Twenty times a year, a position sensor has to be housed on the outside of a prosthetic hand's index knuckle, against a flat nylon lug. From the knuckle's axis, with y toward the palm side and z toward the fingertip, the sensor covers y = -5.5 to 5.5 and z = -6.5 to 5.5, and is 2.1 mm thick. It is soldered to a 0.8 mm board of the same width that reaches down to z = -9.7 and closes the housing. One 1.6 by 4 mm thread-forming screw at y = 3.9, z = -8.2 holds the board; the lug has a 1.25 mm pilot hole for its tip, 1.7 mm deep. A ribbon 0.4 mm thick leaves toward the wrist at y = -3.6, and no pull on it may reach the solder. A rib on the lug begins at y = 6.5. Toward the wrist, the palm's shoulder lies at z = -10.7; at y = -3.6, an opening 3.2 mm wide in lug and shoulder takes the ribbon into the palm. The hand is used in dry rooms.

The lug already gives a floor and the board a lid, so only a frame is needed between them. It is 2.9 mm deep, which is sensor plus board, and is glued to the lug. Sintered PA12 suits twenty small frames a year, and bonds to a nylon lug with the same glue as to itself.

The opening has 0.1 mm of room round the board. The side walls are 0.8 mm thick, so the frame ends at y = 6.4, just short of the lug's rib. The top corner toward the palm side is rounded.

A 3 mm boss in the lower corner carries the board's screw, in a 1.25 mm pilot hole that goes right through; the screw's last 1.1 mm reaches into the lug. Beside it, a rib runs across the frame and stops 0.3 mm short of the board. The 0.4 mm ribbon is squeezed there before it reaches its pads. Below the rib, a 3.2 mm wide notch lets the ribbon out.

The model, in FreeCAD:

```python
"""Knuckle sensor cover. The index knuckle's sensor lies outside the lug, in a frame of its own, which its board closes."""

import math

import FreeCAD as App
import Part
from FreeCAD import Vector

FIT = 0.1  # a side, round what is slipped or glued into a printed pocket
SENSOR_W = 11
BOX_HALF = 6.4
BOX_TOP = 6.6
BOX_FOOT = 10.6
BOX_FLOOR = -5.7
BOX_OUT = -8.6
SENSOR_BOARD_T, SENSOR_BOARD_FOOT = 0.8, 9.7
GRIP_RIB, GRIP_GAP = (-8.8, -8.1), 0.3  # the board squeezes the ribbons on this rib, so that no pull reaches the solder
LID_SCREW = (3.9, -8.2)
LID_BOSS_D = 3
LID_SCREW_LENGTH = 4
LID_PILOT_D = 1.25
BOX_MOUTH = (-6.4, -3.6, -9.8)
PLUG_WAY = (7.6, 3.2)


def block(xs, ys, zs):
    """A box between pairs of x, y and z."""
    low, high = Vector(min(xs), min(ys), min(zs)), Vector(max(xs), max(ys), max(zs))
    size = high - low
    return Part.makeBox(size.x, size.y, size.z, low)


def along_x(d, at, x0, x1):
    """A pin or a hole beside a joint's pin, at y and z."""
    return Part.makeCylinder(d / 2, x1 - x0, Vector(x0, *at), Vector(1, 0, 0))


def across(face, x0, x1):
    """A side view (y, z) of a joint, drawn out along its pin from x0 to x1."""
    return face.translated(Vector(x0, 0, 0)).extrude(Vector(x1 - x0, 0, 0))


def sensor_outline(half, top, foot):
    """A sensor, its pocket or its box from the side: round toward the palm at the top."""
    big, small = half - 0.2, 0.8
    c = math.sqrt(0.5)
    a = Vector(0, -half, -foot)
    b = Vector(0, half, -foot)
    big_start = Vector(0, half, top - big)
    big_mid = Vector(0, half - big + big * c, top - big + big * c)
    big_end = Vector(0, half - big, top)
    small_start = Vector(0, -half + small, top)
    small_mid = Vector(0, -half + small - small * c, top - small + small * c)
    small_end = Vector(0, -half, top - small)
    side = [
        Part.LineSegment(a, b),
        Part.LineSegment(b, big_start),
        Part.Arc(big_start, big_mid, big_end),
        Part.LineSegment(big_end, small_start),
        Part.Arc(small_start, small_mid, small_end),
        Part.LineSegment(small_end, a),
    ]
    return Part.Face(Part.Wire([s.toShape() for s in side]))


def sensor_pocket(more=FIT):
    half = SENSOR_W / 2 + more
    return sensor_outline(half, half, SENSOR_BOARD_FOOT + more)


def add_board_seat(frame):
    """In a sensor's pocket: the boss for the board's screw, and the rib that grips the ribbons."""
    face, wall = BOX_OUT + SENSOR_BOARD_T, SENSOR_W / 2 + 2 * FIT
    boss = along_x(LID_BOSS_D, LID_SCREW, face, BOX_FLOOR)
    web = block((face, BOX_FLOOR), (LID_SCREW[0] - LID_BOSS_D / 3, wall), (LID_SCREW[1], -SENSOR_BOARD_FOOT - 2 * FIT))
    rib = block((face + GRIP_GAP, BOX_FLOOR), (-wall, wall), GRIP_RIB)
    for piece in (boss, web, rib):
        frame = frame.fuse(piece).removeSplitter()
    return cut_lid_pilot(frame)


def cut_lid_pilot(frame):
    return frame.cut(along_x(LID_PILOT_D, LID_SCREW, BOX_OUT, BOX_OUT + LID_SCREW_LENGTH + 0.6))


frame = across(sensor_outline(BOX_HALF, BOX_TOP, BOX_FOOT), BOX_OUT, BOX_FLOOR)
frame = frame.cut(across(sensor_pocket(), BOX_OUT, BOX_FLOOR))
frame = add_board_seat(frame)
frame = frame.cut(block((BOX_OUT + SENSOR_BOARD_T, BOX_FLOOR), (BOX_MOUTH[1] - PLUG_WAY[1] / 2, BOX_MOUTH[1] + PLUG_WAY[1] / 2), (-BOX_FOOT, GRIP_RIB[0])))

result = frame.removeSplitter()
Part.show(result)
```
